Design the left wall of a control box in a dry but dusty food plant; it closes the ends of 1.2 mm sheets whose outside, from the lower back edge, runs 192 mm forward, up to 378 mm, back to 135 mm forward at 510 mm high, and level to the back, with 2.4 mm radii at their bends. It carries a 400 V inlet and a 24 V signal socket, both with M20 necks, a main switch that is turned by hand and has a 22 mm neck and four M4 screws on a 48 mm square, and an air outlet with a 116 mm frame for a 92 mm square cut-out. Inside, the breaker's supply terminals are 338 mm up, the signal terminals about 95 mm up, and a fan blows in through the floor near the opposite wall; 200 are needed a year.

The wall is a flat lid for the box's end and a panel for four devices. It is laser-cut from 1.2 mm stainless 304 and welded on. The outline follows the bent sheets, with the same 2.4 mm radii, so it ends flush with them all round.

Power comes in at the top and works its way down: inlet at 480 mm, main switch at 415 mm, then the breaker. The wires between inlet and switch stay live when the switch is off, so they should be short, and the holes are only 65 mm apart.

The switch has four 4.5 mm holes round its 22.5 mm one. The screws take the torque of the hand, which a single round hole could not.

The signal socket is at 55 mm, near its terminals and 425 mm below the mains inlet. Both connectors have 20.5 mm holes.

The 92 mm air outlet is centred at 290 mm. Air from the fan has to cross the box, and rise past the switchgear, to reach it.

The part in OpenSCAD (millimetres):

```openscad
// Box side left.

$fn = 96;

CLEAR_4 = 4.5;  // clearance hole for M4
SHEET_T = 1.2;
BOX_D = 192;
BOX_H = 510;
BOX_KNEE = 378;
BOX_TOP_D = 135;
BUTTON_HOLE = 22.5;
ISOLATOR_FIXING = 48;
ISOLATOR_AT = [-85, 415];
INLET_AT = [-85, 480];
WEIGHER_AT = [-85, 55];
FILTER_HOLE = 92;
EXHAUST_AT = [-115, 290];
GLAND_HOLE = 20.5;

BOX_PROFILE = [[0, BOX_H], [-BOX_TOP_D, BOX_H], [-BOX_D, BOX_KNEE], [-BOX_D, 0]];
left = true;

// Rounded at the brow, the knee and the origin; square at the top and the foot.
module contour() {
    radius = 2 * SHEET_T;
    offset(r = radius) offset(delta = -radius)
        polygon(concat(BOX_PROFILE, [[0, 0]]));
    translate([-2 * radius, BOX_H - 2 * radius]) square(2 * radius);
    translate([-BOX_D, 0]) square(2 * radius);
}

module openings() {
    translate(ISOLATOR_AT) {
        circle(d = BUTTON_HOLE);
        for (x = [-1, 1], y = [-1, 1])
            translate([x, y] * ISOLATOR_FIXING / 2) circle(d = CLEAR_4);
    }
    for (at = [INLET_AT, WEIGHER_AT])
        translate(at) circle(d = GLAND_HOLE);
    translate(EXHAUST_AT) square(FILTER_HOLE, center = true);
}

module side() {
    rotate([90, 0, 90])
        linear_extrude(height = SHEET_T, center = true)
            difference() {
                contour();
                if (left) openings();
            }
}

side();
```
